In a rotating gripper this part joins the turning spindle to the two cheeks that guide the jaws, and closes the body against solid objects of 1 mm and more (IP40). Datum: the axis, at the cheeks' top faces, z up.

- Spindle: 20 mm nose, face at z 3.5, four M2 threads on a 14 mm circle at 45°, a 2.5 mm dowel on a 13 mm circle at 90°.
- The inner ring of the spindle's bearing, 20 × 22.4 mm, starts at z 5.5 and must not slide off.
- Fixed plate above: a recess 46.8 mm across to z 2.9, 38.8 mm to z 4.2, then a 24.6 mm hole.
- Cheeks: inner faces at y ±10.5, M2 screws from below at (±10, ±13.5), reaching z 3.3.
- Jaw legs run between the cheeks up to z −0.9. An 8.3 mm pinion passes through the centre.
- Loads: 100 N up or down, as far as 15 mm off the axis; 0.5 N m of torque.
- 1,000 a year.

Most of this shape is round and must run true, so it is turned from 6061-T6 bar. The cheeks' seats and the holes are then milled, and the part is hard anodised.

The 46 mm flange and a 38 mm step above it follow the plate's recess with 0.4 mm gaps. That makes a labyrinth too narrow for a 1 mm wire, though fine dust can still creep in. The step also thickens the disc to 3.8 mm where the cheeks' M2 threads lie.

A 22 mm hub fits round the spindle's nose and ends at z 5.4, 0.1 mm below the bearing. It keeps the inner ring on without clamping it.

Between the cheeks a land 21 mm wide stands 0.6 mm down, and its edges set the cheeks' spacing. It leaves 0.3 mm over the jaw legs, so the four spindle screws are countersunk. The central hole is 8.7 mm, 0.2 mm clear of the pinion all round.

The part in FreeCAD (millimetres):

```python
"""Head disc. Origin in the middle, on the level of the cheeks' seats."""

import math
import FreeCAD as App
import Part
from FreeCAD import Vector

CLEARANCE = {1.6: 1.8, 2: 2.3, 2.5: 2.8, 3: 3.3, 4: 4.3}
SINK = 2.24  # countersink across, in screw diameters, ISO 10642
LEAD_IN = 0.3
PLAY = 0.04
PIN_PRESS = 0.02  # off the hole of a pressed pin
FRONT_Z = 29.5
PILOT_H = 3.5
STEP_D = 38
STEP_H = 1.3
BEARING_BORE = 20
BEARING_W = 4
FRONT_BEARING_Z = FRONT_Z + PILOT_H - BEARING_W
NOSE_Z = 27
SHOULDER_D = 22
NOSE_CIRCLE, HEAD_CIRCLE, HEAD_DOWEL_D = 13, 14, 2.5  # circles of the dowel and of the spindle screws; the dowel's diameter
DISC_D, DISC_T, DISC_Z = 46, 2.5, 23.5
FLOOR_T, SHAFT_HOLE, HUB_GAP = 0.6, 8.7, 0.1  # the hole passes the pinion, and the hub shuts in the front bearing's inner ring
HUB_TOP, NOSE_SEAT = FRONT_BEARING_Z - HUB_GAP - DISC_Z, NOSE_Z - DISC_Z
HEAD_W = 33
CHANNEL = 21
CHEEK_SCREW_X, CHEEK_SCREW_Y = 10, (HEAD_W + CHANNEL) / 4
UP, DOWN = Vector(0, 0, 1), Vector(0, 0, -1)


def corners(x, y=None):
    """The four corners of a pattern x by y."""
    return [(i * x / 2, j * (y or x) / 2) for i, j in ((1, 1), (-1, 1), (-1, -1), (1, -1))]


def polar(r, *angles):
    return [(r * math.cos(math.radians(a)), r * math.sin(math.radians(a))) for a in angles]


def at_level(z, points):
    return [Vector(x, y, z) for x, y in points]


def hole(start, way, d, depth, lead=0):
    """The tool for a hole that starts at this point and runs along way."""
    tool = Part.makeCylinder(d / 2, depth, start, way)
    if lead:
        tool = tool.fuse(Part.makeCone(d / 2 + lead, d / 2, lead, start, way))
    return tool


def countersunk(start, way, d, depth):
    return hole(start, way, CLEARANCE[d], depth, (SINK * d - CLEARANCE[d]) / 2)


def turned(*outline):
    """A half section from (diameter, z) points, to be revolved."""
    points = [Vector(d / 2, 0, z) for d, z in outline]
    return Part.Face(Part.makePolygon(points + points[:1]))


HEAD_SCREWS = polar(HEAD_CIRCLE / 2, 45, 135, 225, 315)
HEAD_DOWEL = polar(NOSE_CIRCLE / 2, 90)
DISC_OUTLINE = [(SHOULDER_D, HUB_TOP), (SHOULDER_D, DISC_T + STEP_H), (STEP_D, DISC_T + STEP_H), (STEP_D, DISC_T), (DISC_D, DISC_T)]

half = turned((SHAFT_HOLE, HUB_TOP), *DISC_OUTLINE, (DISC_D, -FLOOR_T), (SHAFT_HOLE, -FLOOR_T))
part = half.revolve(Vector(0, 0, 0), UP, 360)
part = part.cut(hole(Vector(0, 0, HUB_TOP), DOWN, BEARING_BORE + PLAY, HUB_TOP - NOSE_SEAT, LEAD_IN))
for s in (-1, 1):
    y = s * (CHANNEL + DISC_D) / 2
    part = part.cut(Part.makeBox(2 * DISC_D, DISC_D, FLOOR_T, Vector(-DISC_D, y - DISC_D / 2, -FLOOR_T)))
for p in at_level(-FLOOR_T, HEAD_SCREWS):
    part = part.cut(countersunk(p, UP, 2, HUB_TOP))
for p in at_level(-FLOOR_T, HEAD_DOWEL):
    part = part.cut(hole(p, UP, HEAD_DOWEL_D - PIN_PRESS, HUB_TOP))
for p in at_level(0, corners(2 * CHEEK_SCREW_X, 2 * CHEEK_SCREW_Y)):
    part = part.cut(hole(p, UP, 2, HUB_TOP))  # M2

result = part.removeSplitter()
Part.show(result)
```
